The spindle carries a gauge's pointer and is turned by a pin that pushes on a wire helix. Zero is the rear face of the front jewel, forward positive.

- Front jewel: bore 0.5 mm, 0.6 mm thick. It takes a forward thrust of about 0.15 N.
- Rear jewel: same bore and thickness. It slides along the spindle, its rear face moving between -9.45 and -7.4.
- Behind: clear to -10.2.
- Helix: 0.5 mm wire, 0.5 mm inside, cemented on, its front end against a stop at -2.83.
- Hairspring: eye 1.63 mm inside, occupying -1.1 to -0.8, cemented on.
- Pointer hub: bore 0.46 mm, back at +0.9, pressed on from the front while a fork supports the spindle.
- A moving part with a 2 mm bore, countersunk to 2.8 mm at its front, comes forward to -1.4.

Friction must be very low, with no oil. 3,000 a year.

Low friction means thin pivots. At 0.47 mm they have 0.03 mm of play in the jewels. A quench could bow something this slender, so I turn it from 17-4PH that is hard as sold, in short lengths close to the full bar, and polish it.

The rear pivot is 6.97 mm long. It carries the helix and ends at -9.8, so it still stands 0.35 mm out of the sliding jewel at its rearmost. A 1.2 mm shoulder stops the helix.

In front is a 1.6 mm collet for the hairspring, with a 2 mm rim behind it. The rim sets the hairspring's height and gives the fork a ledge. The collet is coned down to 0.65 mm at the front jewel, so the thrust rubs on a small radius.

The front pivot runs on at 0.47 mm into the hub, 0.01 mm tight over 0.8 mm. A taper to 0.42 mm leads it in.

CAD program (FreeCAD, mm):

```python
"""Spindle. Its z runs forward from the rear end, so the brief's zero, the rear face of the front jewel, is at z = 9.8."""

from math import atan, cos, pi, radians, sqrt

import FreeCAD as App
import Part
from FreeCAD import Vector

P_LOW = -0.1
P_HIGH = 0.2
SWEEP = 270
LEAD, OVERRUN = 2.2, 0.2  # helix's lead; stroke from each end of the scale to its stop
TURN_LOW = SWEEP * P_LOW / (P_HIGH - P_LOW)
TURN_HIGH = TURN_LOW + SWEEP
RISE = LEAD / 360  # mm of stroke a degree
STROKE_OUT = TURN_HIGH * RISE + OVERRUN
BOND = 0.03
DEPTH = 19
LIP_T = 0.5
SEAL_GAP = 1.2
WINDOW_T = 1
DISH = 0.7
SPACER_H = 1.4
DIAL_T = 0.8
POINTER_T = 0.3
HUB_H = 0.5
HUB_GAP = 0.3
ROOF_T = 1.3
ROOM_H = 1
SEAT_L = 6
JEWEL_T = 0.6
LEDGE_T = 0.3
SPINDLE_D, PIVOT_D, PIVOT_OVER, TIP_LEAD, THRUST_D = 1.2, 0.47, 1.1, 0.15, 0.65
HUB_SEAT_L, TAPER_TIP, TAPER_L, END_SHAKE = 0.8, 0.42, 0.4, 0.3  # the front pivot runs on into the hub, 0.01 tight, and a taper leads it in
COLLET_D, COLLET_RIM_D, COLLET_RIM_T = 1.6, 2, 0.3  # the hairspring's seat on the spindle
WIRE_D, HELIX_TURN, TRACK_ANGLE = 0.5, 540, 210  # at zero the pin lies this far round from the wire's rear end
PIN_D = 0.4
PIN_Z = 3.1
PIN_GAP = 0.07
HELIX_R = (PIVOT_D + BOND + WIRE_D) / 2
SLOPE = atan(LEAD / (2 * pi * HELIX_R))
NOSE_R = PIVOT_D / 2 + PIN_GAP + PIN_D / 2
PIN_DROP = max(a * RISE + sqrt((PIN_D + WIRE_D) ** 2 / 4 - HELIX_R ** 2 - NOSE_R ** 2 + 2 * HELIX_R * NOSE_R * cos(radians(a))) for a in range(45))
Z_WINDOW = DEPTH - LIP_T - SEAL_GAP - WINDOW_T
Z_FACE = Z_WINDOW - SPACER_H
Z_DIAL = Z_FACE - DIAL_T
Z_JEWEL = Z_DIAL - LEDGE_T - JEWEL_T
Z_POINTER = Z_WINDOW + DISH - HUB_GAP - HUB_H - POINTER_T
Z_FRAME = Z_DIAL - ROOF_T - ROOM_H
Z_SEAT = Z_FRAME - STROKE_OUT - SEAT_L
Z_HELIX = Z_SEAT + PIN_Z + PIN_DROP - TRACK_ANGLE * RISE
Z_SPINDLE = Z_SEAT - PIVOT_OVER
HUB_BACK = Z_JEWEL + JEWEL_T + END_SHAKE - Z_POINTER
REAR_PIVOT_L = Z_HELIX + HELIX_TURN * RISE + WIRE_D / 2 * cos(SLOPE) - Z_SPINDLE
COLLET_Z, THRUST_Z, TAPER_Z = Z_FRAME - Z_SPINDLE, Z_JEWEL - Z_SPINDLE, Z_POINTER + HUB_BACK + HUB_SEAT_L - Z_SPINDLE


def rod(d, z0, z1):
    return Part.makeCylinder(d / 2, z1 - z0, Vector(0, 0, z0))


def taper(d0, d1, z0, z1):
    return Part.makeCone(d0 / 2, d1 / 2, z1 - z0, Vector(0, 0, z0))


thrust_lead = (COLLET_D - THRUST_D) / 2

spindle = taper(PIVOT_D - 2 * TIP_LEAD, PIVOT_D, 0, TIP_LEAD).multiFuse([
    rod(PIVOT_D, TIP_LEAD, REAR_PIVOT_L),
    rod(SPINDLE_D, REAR_PIVOT_L, COLLET_Z),
    rod(COLLET_RIM_D, COLLET_Z, COLLET_Z + COLLET_RIM_T),
    rod(COLLET_D, COLLET_Z + COLLET_RIM_T, THRUST_Z - thrust_lead),
    taper(COLLET_D, THRUST_D, THRUST_Z - thrust_lead, THRUST_Z),
    rod(PIVOT_D, THRUST_Z, TAPER_Z),
    taper(PIVOT_D, TAPER_TIP, TAPER_Z, TAPER_Z + TAPER_L),
])

result = spindle.removeSplitter()
Part.show(result)
```
